This part ties a mower's left gearmotor to its wheel bearings, with two gears 51 mm apart. Datum: the wheel axis, at the inner face of the bearing housing.

- **Housing:** bolts on from outboard; spigot 32 mm, four M3 screws on a 45 mm circle at 45°.
- **Gearmotor:** axis 44.2 mm ahead and 25.5 mm up, front face 32.5 mm inboard, body behind it. Pilot 22 mm, four M4 on a 35 mm circle.
- **Gear:** 79.5 mm across, 14 mm wide, centred 14.5 mm inboard on the axis. It goes in from above. Its axle ends 28.5 mm inboard.
- **Plastic floor:** 44.5 mm below the axis. At 16.25 mm inboard it has 6.6 mm holes 26 mm fore and aft, for M6 screws from below, and 4.95 mm pegs 12 mm fore and aft.

Bumps put 177 N on the tyre, 61.5 mm outboard; a collar, 0.2 mm off the housing, helps. Damp air. 10,000 a year.

A U of sheet puts both mounting faces on one piece and leaves the top open for the gear. The inner cheek takes the motor and the outer one the housing; the gear runs between them, 1.75 mm above the base.

A bump bends the base along its row of holes with 177 × 77.75 = 14 N m. Pressed-in nuts aside, 42 mm of width and 3 mm of thickness give about 220 MPa. DC01 can yield at 140, so the collar has to share hard bumps; to be tested.

At this volume it is stamped and bent, with 3 mm inside radii. Pilot holes are pierced at 22.1 and 32.25 mm, so they set the gear centres, while the motor's 4.5 mm screw holes have play. The housing's M3 threads are tapped straight into the cheek, six turns deep. The base has 8.7 mm holes for clinch nuts and 5.1 mm holes for the pegs. Zinc plating follows tapping.

The model, in build123d:

```python
"""Left bracket. x runs forward from the wheel axis, y outboard from the mower's centre plane, z up from the lawn.
The brief's datum lies at (0, 148.5, 100)."""

import math
from build123d import *

WALL = 3.5
SIDES = (-1, 1)  # aft, fore
AXLE_Z = 100
MODULE = 1.5
PINION_TEETH = 17
GEAR_TEETH = 51
CENTRES, MOTOR_ANGLE = MODULE * (PINION_TEETH + GEAR_TEETH) / 2, 30
MOTOR_X, MOTOR_Z = CENTRES * math.cos(math.radians(MOTOR_ANGLE)), AXLE_Z + CENTRES * math.sin(math.radians(MOTOR_ANGLE))
MOTOR_Y = 116
MOTOR_PILOT = 22
MOTOR_PCD = 35
BRACKET_T, BRACKET_R, BRACKET_HALF, CHEEK_Y, BRACKET_SCREW, BRACKET_PEG = 3, 3, 35, 148.5, 26, 12
BRACKET_Y = (MOTOR_Y + CHEEK_Y) / 2
MOTOR_CHEEK = [(35, 68, 6), (66, 112, 10), (66, 147, 12), (21, 147, 12), (-35, 70, 6)]  # x, z, corner radius
AXLE_CHEEK = [(35, 70, 6), (26, 90, 10), (26, 126, 10), (-26, 126, 10), (-26, 90, 10), (-35, 70, 6)]
CLINCH_D = 8.7
HOUSING_PCD = 45
SPIGOT_D = 32
WELL_Z = 52
CUT = Mode.SUBTRACT


def tan(degrees):
    return math.tan(math.radians(degrees))


def circle_of(diameter, count=4, start=45):
    return [(diameter / 2 * math.cos(math.radians(start + 360 * k / count)), diameter / 2 * math.sin(math.radians(start + 360 * k / count))) for k in range(count)]


def rounded(corners, plane=Plane.XY):
    """A flat outline from corners (u, v, radius)."""
    face = Face(Wire.make_polygon([c[:2] for c in corners]))
    for u, v, radius in corners:
        if radius:
            face = face.fillet_2d(radius, [face.vertices().sort_by_distance((u, v, 0))[0]])
    return plane * face


def peg(d, z0, z1, draft=0.55, mode=Mode.ADD):
    """A boss, pin or hole, d across at z0, that narrows by the draft toward z1."""
    length, plane = abs(z1 - z0), Plane((0, 0, z0), x_dir=(1, 0, 0), z_dir=(0, 0, z1 - z0))
    add(Solid.make_cone(d / 2, d / 2 - length * tan(draft), length, plane) if draft else Solid.make_cylinder(d / 2, length, plane), mode=mode)


def bore(d, z0, z1, draft=0.0):
    peg(d, z0, z1, draft, CUT)


def on_axle(way, y, turn=0.0, x=0.0, z=AXLE_Z):
    """A place on a wheel's axis (or its motor's), y from the centre plane, with z pointing outward."""
    return Location((x, way * y, z), (-90 * way, 0, 0)) * Rot(0, 0, -way * turn)


way = 1

t, r, base = BRACKET_T, BRACKET_R, WELL_Z + WALL
top = base + t + r
section = [(MOTOR_Y, top + 1, 0), (MOTOR_Y, base, r + t), (CHEEK_Y, base, r + t), (CHEEK_Y, top + 1, 0), (CHEEK_Y - t, top + 1, 0), (CHEEK_Y - t, base + t, r), (MOTOR_Y + t, base + t, r), (MOTOR_Y + t, top + 1, 0)]
with BuildPart() as part:
    extrude(rounded(section, Plane.YZ), BRACKET_HALF, both=True)
    for cheek, y in ((MOTOR_CHEEK, MOTOR_Y), (AXLE_CHEEK, CHEEK_Y - t)):
        extrude(rounded([(-BRACKET_HALF, top, 0), (BRACKET_HALF, top, 0), *cheek], Plane.XZ.offset(-y)), t, dir=(0, 1, 0))
    for place, pilot, pcd, hole in ((on_axle(1, MOTOR_Y, 0, MOTOR_X, MOTOR_Z), MOTOR_PILOT + 0.1, MOTOR_PCD, 4.5), (on_axle(1, CHEEK_Y - t), SPIGOT_D + 0.25, HOUSING_PCD, 3)):
        with Locations(place):
            bore(pilot, 0, t)
            with Locations(*circle_of(pcd)):
                bore(hole, 0, t)
    for x, d in ((BRACKET_SCREW, CLINCH_D), (BRACKET_PEG, 5.1)):
        with Locations(*[(end * x, BRACKET_Y) for end in SIDES]):
            bore(d, base, base + t)
    if way < 0:
        mirror(about=Plane.XZ, mode=Mode.REPLACE)

result = part.part
```
